The shaft of a 6,000 rpm servo motor carries magnets, a resolver and, in its front end, the first gear of a gearbox; 2,000 a year. From its front end rearward it meets a 16 mm oil seal at 4 to 11 mm, a 17 x 30 x 7 bearing at 13.5 to 20.5 mm, a magnet sleeve of 19 mm bore at 23.5 to 41.5 mm, a 12 x 28 x 8 bearing at 46.5 to 54.5 mm that is already in its housing when the shaft goes in from the front, a 3.5 mm spacer, a resolver rotor of 9.525 mm bore at 58 to 74 mm and an M8 x 1 nut, with a cover at 83 mm. The gear's 9.03 mm shank, 12.5 mm long, must hold 12.1 N m at peak.

Every seat steps down from a 21 mm collar, so each part slides on from its own end without scraping another seat.

The gear's shank is pressed into a 9 mm reamed bore. The shank ends 1 mm ahead of the front bearing, so the press fit does not swell the shaft under it. The hollow 16 mm nose is the weakest part under torque and sees only 17 MPa at 12.1 N m.

The sleeve's seat is 19.04 mm, 0.04 mm tight. The rear journal is 11.99 mm and slides into its waiting bearing. A 16 mm neck forms the shoulder, and the nut clamps bearing, spacer and resolver against it, which locates the rotor. The end stands 1.2 mm clear of the cover.

I turn it from 42CrMo4. The seal's land is induction-hardened, since a lip at 6,000 rpm would wear a groove in soft steel, and the seats are ground.

The part in build123d (millimetres):

```python
"""Rotor shaft, drawn about z. Its front end lies at z = -53.5 and its rear points toward -z, so a place x mm behind the front end is at z = -53.5 - x."""

import math
from build123d import *

EDGE = 0.3
LEAD = 0.5
PLAY = 0.03
SLEEVE_FIT = 0.04
LIGHT_FIT = 0.01
DRILL_POINT = 140
FLOATING_BEARING, FLOATING_BEARING_Z = (17, 30, 7), -74  # 61903-2Z C3
FIXED_BEARING, FIXED_BEARING_Z = (12, 28, 8), -108  # 6001-2Z
ROTOR_SEAL = (16, 30, 7)
RELIEF_W = 2
WAVE_Z = FLOATING_BEARING_Z + FLOATING_BEARING[2]
SLEEVE_BORE = 19
SLEEVE_FRONT = -77
SLEEVE_REAR = -95
SHAFT_NOSE, SHAFT_COLLAR, SHAFT_NECK, SHAFT_END = -53.5, 21, 16, -135.3
SHANK_D = 9
SHANK_L = 12.5
RESOLVER_BORE = 9.525
RESOLVER_Z = -127.5
NUT_THREAD = 8
FLOATING_JOURNAL = FLOATING_BEARING[0] + LIGHT_FIT
FIXED_JOURNAL = FIXED_BEARING[0] - LIGHT_FIT
ROTOR_SHAFT = (
    [(ROTOR_SEAL[0], SHAFT_NOSE, 0.8), (ROTOR_SEAL[0], WAVE_Z + 1.5), (FLOATING_JOURNAL, WAVE_Z + 1), (FLOATING_JOURNAL, FLOATING_BEARING_Z),
     (SHAFT_COLLAR, FLOATING_BEARING_Z, EDGE), (SHAFT_COLLAR, SLEEVE_FRONT, EDGE), (SLEEVE_BORE + SLEEVE_FIT, SLEEVE_FRONT), (SLEEVE_BORE + SLEEVE_FIT, SLEEVE_REAR, LEAD),
     (SHAFT_NECK, SLEEVE_REAR), (SHAFT_NECK, FIXED_BEARING_Z + FIXED_BEARING[2], EDGE), (FIXED_JOURNAL, FIXED_BEARING_Z + FIXED_BEARING[2]),
     (FIXED_JOURNAL, FIXED_BEARING_Z + EDGE, LEAD), (RESOLVER_BORE - PLAY, FIXED_BEARING_Z + EDGE), (RESOLVER_BORE - PLAY, RESOLVER_Z + RELIEF_W, EDGE),
     (NUT_THREAD, RESOLVER_Z + RELIEF_W), (NUT_THREAD, SHAFT_END, 0.7)],
    [(0, SHAFT_END), (0, SHAFT_NOSE)])
THREAD_RELIEF = (6.5, RESOLVER_Z, RESOLVER_Z + RELIEF_W)


def corners(outline):
    """The outside and the inside of an outline with its corners cut, as (diameter, z, radius of the arc that leads there)."""
    loop, sides = outline[0] + outline[1], ([], [])
    for k, point in enumerate(loop):
        d, z, size, radius = (*point, 0, 0)[:4]
        side = sides[k >= len(outline[0])]
        if not size:
            side.append((d, z, radius))
            continue
        back, on = (Vector((other[0] - d) / 2, other[1] - z).normalized() for other in (loop[k - 1], loop[(k + 1) % len(loop)]))
        leg = size if size > 0 else -size / math.tan(math.radians(back.get_angle(on) / 2))
        for way, arc in ((back, radius), (on, 0 if size > 0 else math.copysign(size, back.cross(on).Z))):
            side.append((d + 2 * way.X * leg, z + way.Y * leg, arc))
    return sides


def section(outline):
    """The half section of a turned piece."""
    points = sum(corners(outline), [])
    with BuildSketch(Plane.XZ) as sketch:
        with BuildLine():
            for (d0, z0, _), (d1, z1, radius) in zip(points, points[1:] + points[:1]):
                if radius:
                    RadiusArc((d0 / 2, z0), (d1 / 2, z1), radius)
                else:
                    Line((d0 / 2, z0), (d1 / 2, z1))
        make_face()
    return sketch.sketch


def band(inner, outer, rear, front):
    """The half section of a plain ring."""
    return section(([(outer, front), (outer, rear)], [(inner, rear), (inner, front)]))


def groove(sizes, seat_d):
    floor, rear, front = sizes
    revolve(band(*sorted((floor, seat_d + math.copysign(1, seat_d - floor))), rear, front), Axis.Z, mode=Mode.SUBTRACT)


def front_face(z):
    return Plane.XY.offset(z)


def holes(face, points, steps, chamfer_size=EDGE, pointed=False):
    """Holes into a face, at points (x, y) of the piece or in space; steps are (diameter, depth), the widest first."""
    (mouth, _), (last, depth) = steps[0], steps[-1]
    wall, top = [(mouth + 2 * chamfer_size, 0), (mouth, -chamfer_size)] if chamfer_size else [(mouth, 0)], 0
    for k, (d, deep) in enumerate(steps):
        wall += [(d, -top)] * (k > 0) + [(d, -deep)]
        top = deep
    tip = depth + pointed * last / 2 / math.tan(math.radians(DRILL_POINT / 2))
    with BuildPart(mode=Mode.PRIVATE) as tool:
        revolve(section((wall, [(0, -tip), (0, 0)])), Axis.Z)
    with Locations(*[Plane((*point, face.origin.Z)[:3], z_dir=face.z_dir).location for point in points]):
        add(tool.part, mode=Mode.SUBTRACT)


def reamed(face, points, d, depth):
    holes(face, points, [(d, depth), (round(d) - 0.2, depth + 1)], EDGE, True)


with BuildPart() as shaft:
    revolve(section(ROTOR_SHAFT), Axis.Z)
    groove(THREAD_RELIEF, NUT_THREAD)
    reamed(front_face(SHAFT_NOSE), [(0, 0)], SHANK_D, SHANK_L + LEAD)

result = shaft.part
```
